Please design the plain bearing that steadies a small lead screw where it leaves its thrust bearings, in the finger and thumb drives of a prosthetic hand.

The screw is stainless, with a plain 4 mm journal, and turns at up to 810 rpm in grease. The bearing sits in a 5.5 mm hole through a 3 mm aluminium wall. Take the wall's rear face as datum. Behind it is a 9 mm bore, with a wave spring of 6.6 mm inside diameter and 0.6 mm fitted height lying against the wall. Behind the spring stands the bearing race, with a 4.2 mm bore.

When the drive pulls, the spring gives way and the race needs something firm to land on, for up to 259 N. Side load is small. 1,000 a year.

The part has two jobs: a running bore for the journal and a landing for the race. A flanged bush does both. Phosphor bronze runs well on stainless in grease. The bush is turned, reamed and parted off in one chucking, so bore and outside are concentric.

The bore is 4.03 mm for 0.03 mm of play. The outside is turned 0.02 mm over the 5.5 mm hole and pressed in, with a taper at the front to start it. Pressing can close the bore by up to 0.02 mm, so it should be gauged afterwards. The body is as long as the wall, 3 mm.

The flange is 6.4 mm across, which fits inside the 6.6 mm spring. It is 0.3 mm thick, so the spring keeps 0.3 mm of movement before the race lands. The flange rests on the wall between 5.5 and 6.4 mm, 8.4 mm², so 259 N gives 31 MPa.

CAD program (FreeCAD, mm):

```python
"""Screw bush."""

import FreeCAD as App
import Part
from FreeCAD import Vector

BUSH_PRESS = 0.02  # a flanged bush is turned this much over its hole
PLAY = 0.03  # running clearance
LEAD_IN = 0.3
SCREW_D = 4
CASE_WALL = 3
SCREW_BUSH = (SCREW_D + PLAY, 5.5, CASE_WALL, 6.4, 0.3)  # bore, seat, length, flange, flange thickness


def bush(inside, seat, length, flange, flange_t):
    """A bronze bush from z = 0 down, under its flange."""
    r = (seat + BUSH_PRESS) / 2
    lead_in = Part.makeCone(r - 0.15, r, LEAD_IN, Vector(0, 0, -length))
    body = Part.makeCylinder(r, length - LEAD_IN, Vector(0, 0, LEAD_IN - length))
    head = Part.makeCylinder(flange / 2, flange_t)
    bore = Part.makeCylinder(inside / 2, length + flange_t + 2, Vector(0, 0, -length - 1))
    return body.multiFuse([lead_in, head]).cut(bore).removeSplitter()


result = bush(*SCREW_BUSH)
Part.show(result)
```
